- Joins the nose leg of a small aircraft to an axle with a wheel on each side.
- Datum: the axle's centre; the leg stands upright above it.
- Strut: aluminium tube, 10 outside at its foot, which is 4.5 above the axle. It has a 6.0 bore, 16 deep, and the joint is permanent.
- Axle: 3.96 across, with a flat 0.4 deep and 5 long at its middle, to be locked by an M3 set screw reached from below.
- Wheel clips begin 6.5 to each side of the leg's axis.
- Floor: 32.5 below the axle.
- Worst load: 45 N upward and 22 N rearward on one wheel, 16.5 from the leg's axis.
- Dew and grit may touch it. Two a year.

One wheel taking the whole load bends the stub by 45 × 16.5 = 743 N·mm. A 7.5 mm body with a 4 mm cross hole keeps a section modulus of about 10.7 mm³, so the stress is 70 MPa. The rearward load twists the stub, which adds less. Stainless 303 yields at over three times that, needs no coating low on the leg and turns and taps easily.

The upper end is a spigot 14 mm long and 6.03 mm across. It presses into the strut with 0.03 mm of interference and stops on the shoulder 4.5 mm above the axle, before it reaches the bottom of the bore.

Below the axle the body continues for 10 mm. That gives the M3 thread its length, and a set screw from below bears on the axle's flat. The end still clears the floor by 22.5 mm, and each wheel clip stays 2.7 mm away.

The part in CadQuery (millimetres):

```python
"""Axle stub."""

import cadquery as cq

PRESS = 0.03
NOSE_TYRE = (65, 19)
AXLE_D = 4
SPIGOT = 14
NOSE_STRUT_ZS = (37, 163)
STUB_D, STUB_SPIGOT_D, FOOT = 7.5, 6, 10

CHAMFER = 0.4
STUB_TOP = NOSE_STRUT_ZS[0] - NOSE_TYRE[0] / 2


def cross_hole(z, d):
    return cq.Workplane("YZ", origin=(0, 0, z)).circle(d / 2).extrude(10, both=True)


part = (
    cq.Workplane("XY", origin=(0, 0, -FOOT))
    .circle(STUB_D / 2)
    .extrude(FOOT + STUB_TOP)
    .faces(">Z")
    .workplane()
    .circle((STUB_SPIGOT_D + PRESS) / 2)
    .extrude(SPIGOT)
    .faces("<Z or >Z")
    .edges()
    .chamfer(CHAMFER)
)
part = part.cut(cross_hole(0, AXLE_D))
part = part.cut(cq.Workplane("XY").circle(1.5).extrude(-FOOT))  # M3

result = part
```
